- Supports the rear end of a heavy steel bed that carries a travelling arm.
- Datum: the front face and top edge of a horizontal 40 x 40 mm beam, on the arm's centre line.
- The beam has an 8 mm T-slot along its front face, 20 mm below the top edge.
- The bed's underside is level with the beam's top and ends 2 mm in front of it. The bed has two holes for M8 screws, 24 mm in front of the beam and 45 mm either side of the centre line.
- With the arm run out, the bed's end pulls up with about 300 N; with the arm drawn back it presses down with less than 200 N.
- Dry, indoors. 40 a year.

The load reverses, so a plain rest won't do: the bed must be bolted down as well as held up. An angle does both. I saw 200 mm from 40 x 40 x 5 steel angle, drill four 9 mm holes and zinc plate it.

One leg lies under the bed, level with the beam's top, with its holes 24 mm out and 45 mm either side. The other hangs down the beam's face, with holes 20 mm down, on the slot. Those stand 80 mm either side, so a key reaches their screws past the nuts under the bed.

The upward pull bends the leg at its root, 19 mm from the bed's screws: 300 x 19 / (200 x 5² / 6) = 7 MPa. Standard 5 mm angle is ample.

CAD program (FreeCAD, mm):

```python
"""Bed ledge. It carries the bed's rear end.

The origin lies on the beam's top front edge, on the arm's centre line: x points forward from the beam, y down, and z along it.
"""

import FreeCAD as App
import Part
from FreeCAD import Vector

RIGHT = Vector(1, 0, 0)
BACK = Vector(0, 1, 0)
UP = Vector(0, 0, 1)
BOTH = (-1, 1)
CLEAR = {3: 3.4, 4: 4.5, 5: 5.5, 6: 6.6, 8: 9, 10: 11}  # ISO 273, medium
CELL = 40
HALF = CELL / 2
LEDGE_T = 5
BED_SCREW_X = (-45, 45)


def outline(z, *corners):
    """A closed outline, level at z."""
    points = [Vector(x, y, z) for x, y in corners]
    return Part.Face(Part.makePolygon(points + points[:1]))


def holes(places, d, depth, direction):
    return [Part.makeCylinder(d / 2, depth, place, direction) for place in places]


def angle_section(z, leg, wall):
    return outline(z, (0, 0), (leg, 0), (leg, wall), (wall, wall), (wall, leg), (0, leg))


ledge = angle_section(-100, CELL, LEDGE_T).extrude(UP * 200)
ledge = ledge.cut(holes([Vector(24, 0, z) for z in BED_SCREW_X], CLEAR[8], LEDGE_T, BACK))
ledge = ledge.cut(holes([Vector(0, HALF, s * 80) for s in BOTH], CLEAR[8], LEDGE_T, RIGHT))

result = ledge
Part.show(result)
```
